This is the lower, sliding half of a table leg, which sets the working height from 650 to 850 mm in steps of 25 mm. Measured from its lower end, where a 40 mm square sole with a levelling foot is welded on, the outer leg's lower end stands anywhere from 93 to 293 mm up; that outer leg is a square tube, 36 mm inside and 500 mm long, with two M8 cross bolts 35 and 85 mm above its lower end. Each leg carries up to 200 N indoors, and 240 are needed a year.

The leg has to slide in a 36 mm square and lock on two bolts at every height. A 35 × 35 × 2 mm tube in mild steel leaves 0.5 mm a side, enough for paint, and welds readily to the sole. It is sawn to length and drilled in a jig.

The bolts stand 50 mm apart, so one row at 25 mm pitch serves both. The lowest setting puts the first hole at 93 + 35 = 128 mm, and the highest puts the last at 293 + 85 = 378 mm: eleven holes of 8.5 mm through both walls. A length of 400 mm leaves 22 mm above the last one. At full height, 107 mm of tube still stands inside the outer leg, which keeps the table steady. The 200 N is nothing for this section; fit and overlap set the size. Holes and ends are lightly broken, because the tube is too long to tumble.

The model, in CadQuery:

```python
"""Inner leg."""

import cadquery as cq

EDGE_BREAK, HOLE_BREAK = 0.25, 0.5  # filed on the cut edges, and countersunk in the holes, of pieces that are too large to tumble
TUBE_WALL = 2
LEG_BOLT_ZS, LEG_HOLE = (262, 312), 8.5
INNER_W, INNER_L, INNER_PITCH, INNER_HOLES = 35, 400, 25, 11  # heights of 650 to 850
GLIDE_H = 24
SOLE_T = 10
INNER_Z = GLIDE_H + SOLE_T
INNER_FIRST = LEG_BOLT_ZS[0] - 4 * INNER_PITCH - INNER_Z


def box_tube(width, height, wall, length):
    outside = cq.Workplane("XY").rect(width, height).extrude(length).edges("|Z").fillet(2 * wall)
    inside = cq.Workplane("XY").rect(width - 2 * wall, height - 2 * wall).extrude(length).edges("|Z").fillet(wall)
    return outside.cut(inside)


INNER_HOLE_ZS = [INNER_FIRST + k * INNER_PITCH for k in range(INNER_HOLES)]
width = INNER_W
length = INNER_L
holes = INNER_HOLE_ZS

leg = box_tube(width, width, TUBE_WALL, length).faces("|Z").edges().chamfer(EDGE_BREAK)
for side in (1, -1):
    wall_face = cq.Plane(origin=(0, side * width / 2, 0), xDir=(0, 0, 1), normal=(0, side, 0))
    leg = (
        leg.copyWorkplane(cq.Workplane(wall_face))
        .pushPoints([(z, 0) for z in holes])
        .cskHole(LEG_HOLE, LEG_HOLE + 2 * HOLE_BREAK, 90, depth=2 * TUBE_WALL)
    )

result = leg
```
